When a new strip, 98 × 0.4 mm, is pushed into our stamping die, its front end has to find the grooves of the first guide pins by itself. These are 1.5 mm high and start 4 mm above the die face, 19 mm behind the die plate's edge. Their lips are chamfered by 0.7 mm, above and below. Design the part that raises the strip to them.

At every stroke, 120 a minute, the strip is pressed down level with the die face. The part must give way, lie flush with that face, and come up again.

Two rails reach 63 mm out from the die plate's edge, with their undersides level with the die face. Each spans 49.2 to 74 mm from the centre line. M4 screws, 60 mm off the centre line and 18 and 45 mm out from the edge, hang a flat shelf under them. The part can lie between rails and shelf, whose height will be set to suit.

It may break one day, so it must come out on the bench. Twelve a year, in oil mist.

Lifting and giving way at every stroke is work for a leaf spring, so one piece of 0.8 mm spring steel does it without pivots or coils. It is laser-cut and bent.

Two legs lie under the rails, with 4.5 mm holes for the M4 screws. A 5 mm band along the front joins them and carries two tongues, 6 mm wide and 40 mm either side of the centre line. Undoing four screws frees the whole piece.

The tongues start at the front, so they are long and climb gently. They rise at 4.5° over 52 mm: 52 × sin 4.5° = 4.1 mm, just above the floor of the grooves. The strip's own weight can take up that margin; the chamfer on the lower lip then leads its end in, from up to 0.7 mm below the floor. The tips end about 2 mm short of the die plate, so they can lie down without touching it.

Pressed flat, the tongues are level with the legs, and so with the die face. Each should need about 3 N, an estimate still to be tested. The bends have a 4 mm inside radius, five thicknesses, so that the hard sheet doesn't crack.

The part in CadQuery (millimetres):

```python
"""Skid spring.

x = 0 is the centre line, and +y runs into the die. The die plate's edge is at y = 5.
z = 0 is the underside of the flat sheet, 0.8 mm below the die face.
"""

import math
import cadquery as cq

STRIP_W = 98


def pairs(x, ys):
    return [(side * x, y) for y in ys for side in (-1, 1)]


SEAM_Y, SEAM_GAP = 280, 1  # the die plate runs from y = 5 to half a gap short of its seam with the next plate
ENTRY_SIDE = (5, SEAM_Y - SEAM_GAP / 2)
SCREW = {4: (0.7, 4.5, 8, 5), 5: (0.8, 5.5, 9.5, 5.5), 6: (1, 6.6, 11, 7), 8: (1.25, 9, 14, 9), 12: (1.75, 13.5, 20, 13)}
RAIL_IN = STRIP_W / 2 + 0.2
RAIL_OUT = 74
RAIL_FRONT = -58
SHELF_SCREWS = pairs(60, (-13, -40))
SKID_X, SKID_W, SKID_T, SKID_BAND = 40, 6, 0.8, 5
SKID_BEND, SKID_L, SKID_RISE, SKID_R = -49, 52, 4.5, 4  # the rise, in degrees


def bent_leg(start, bend, length, angle, t, r):
    """Sheet that lies flat from start to bend, and then rises by an angle."""
    a = math.radians(angle)
    y, z = bend + length * math.cos(a), length * math.sin(a)
    centre = bend - (r + t) * math.tan(a / 2)

    def on_bend(radius, turn):
        return centre + radius * math.sin(turn), r + t - radius * math.cos(turn)

    return (
        cq.Workplane("YZ")
        .moveTo(start, 0)
        .lineTo(centre, 0)
        .threePointArc(on_bend(r + t, a / 2), on_bend(r + t, a))
        .lineTo(y, z)
        .lineTo(y - t * math.sin(a), z + t * math.cos(a))
        .lineTo(*on_bend(r, a))
        .threePointArc(on_bend(r, a / 2), (centre, t))
        .lineTo(start, t)
        .close()
        .extrude(SKID_W / 2, both=True)
    )


def skid_outline(tip):
    """A band along the shelf's front edge joins the tongues to two legs, which are clamped under the rails."""
    band, outer, inner = RAIL_FRONT + SKID_BAND, SKID_X + SKID_W / 2, SKID_X - SKID_W / 2
    half = [(RAIL_OUT, RAIL_FRONT), (RAIL_OUT, ENTRY_SIDE[0]), (RAIL_IN, ENTRY_SIDE[0]), (RAIL_IN, band),
            (outer, band), (outer, tip), (inner, tip), (inner, band)]
    return half + [(-x, y) for x, y in reversed(half)]


root = SKID_BEND - 1
part = (
    cq.Workplane("XY")
    .polyline(skid_outline(root)).close()
    .extrude(SKID_T)
    .edges("|Z and (>X or <X)").fillet(1)
    .edges("|Z").filter(lambda e: abs(e.Center().y - (RAIL_FRONT + SKID_BAND)) < 0.01).fillet(1.5)
    .faces(">Z").workplane(origin=(0, 0, 0))
    .pushPoints(SHELF_SCREWS).hole(SCREW[4][1])
)

leg = bent_leg(root, SKID_BEND, SKID_L, SKID_RISE, SKID_T, SKID_R)
for x in (-SKID_X, SKID_X):
    part = part.union(leg.translate((x, 0, 0)))

result = part
```
